- Small control housing on the shoulder strap of a powered lifting aid. The wearer finds the stop button with one hand, without looking.
- Datum: middle of the lid's inner face; Y along the strap, Z away from the body.
- Stop button: 16 mm thread, head 26 mm wide and standing 14 mm out, reaching 19 mm in from the panel's outer face, nut 19 mm across flats.
- Selector: 12 mm thread, head 15 mm wide and standing 3.5 mm out, reaching 15 mm in from the same face, nut 14 mm across flats.
- A lid closes the body side. It has two 6 mm posts, 8 mm high, at (10.3, 25.4) and (−10.3, −25.4), for 2.9 mm tapping screws driven from the front.
- Lead: 3.5 mm, through the −Y end at Z 8, in a grommet for a 6 mm hole and a 1.3 mm wall.
- Knocks, sweat.
- 60 a year.

The deeper button sets the height: 19 mm from the panel's outer face, plus 3 mm for its wires, gives 22. Width and length follow from the two buttons in a row, 34 × 62 mm. Their heads stand 8.5 mm apart, which a palm spans; but the stop's head stands 14 − 3.5 = 10.5 mm higher, so a flat hand that hits it stays above the selector. A fingertip that misses the stop can still press the selector.

At 60 a year it is printed in PA12 powder. The open back lets the powder out and the buttons' nuts in. Side walls are 1.5 mm; the panel is 2.5 mm, since it takes the blows on the stop button.

The screws sit in opposite corners, in 8.4 mm posts that meet those of the lid. Their sunk 6 mm holes just clear the stop button's head, so a driver reaches them with the buttons fitted.

Round the lead's hole the wall is thinned to 1.3 mm for the grommet. Corners of 9 mm and a 3 mm edge keep it from catching on boxes.

CAD program (CadQuery, mm):

```python
"""Pendant."""

import cadquery as cq

SIDES = (1, -1)  # right, left
CLEAR = {3: 3.4, 4: 4.5, 5: 5.5, 6: 6.6}
GROMMET_D = 6

PENDANT, PENDANT_WALL, STOP_AT, SELECTOR_AT = (34, 62, 22), 1.5, 13, -16
PENDANT_SCREWS, PENDANT_POST, PENDANT_SEAT = [(s * 10.3, s * 25.4) for s in SIDES], 8, 15

wide, long, high = PENDANT

cavity = (
    cq.Workplane("XY")
    .rect(wide - 2 * PENDANT_WALL, long - 2 * PENDANT_WALL)
    .extrude(high - 2.5)
    .edges("|Z")
    .fillet(9 - PENDANT_WALL)
)
posts = (
    cq.Workplane("XY", origin=(0, 0, PENDANT_POST))
    .pushPoints(PENDANT_SCREWS)
    .circle(8.4 / 2)
    .extrude(high - 2.5 - PENDANT_POST)
)

pendant = (
    cq.Workplane("XY")
    .rect(wide, long)
    .extrude(high)
    .edges("|Z")
    .fillet(9)
    .faces(">Z")
    .edges()
    .fillet(3)
    .cut(cavity)
    .union(posts)
)

pendant = (
    pendant.faces(">Z")
    .workplane(origin=(0, 0, high))
    .pushPoints(PENDANT_SCREWS)
    .cboreHole(CLEAR[3], 6, high - PENDANT_SEAT)
)

openings = cq.Workplane("XY", origin=(0, 0, PENDANT_SEAT))
pendant = pendant.cut(openings.center(0, STOP_AT).circle(16.4 / 2).extrude(high - PENDANT_SEAT))
pendant = pendant.cut(openings.center(0, SELECTOR_AT).circle(12.4 / 2).extrude(high - PENDANT_SEAT))

grommet = cq.Workplane("XZ", origin=(0, 2 - long / 2, 8))
pendant = pendant.cut(grommet.circle(GROMMET_D / 2).extrude(long / 2))
pendant = pendant.cut(grommet.circle(9 / 2).extrude(2 - 1.3))

result = pendant
```
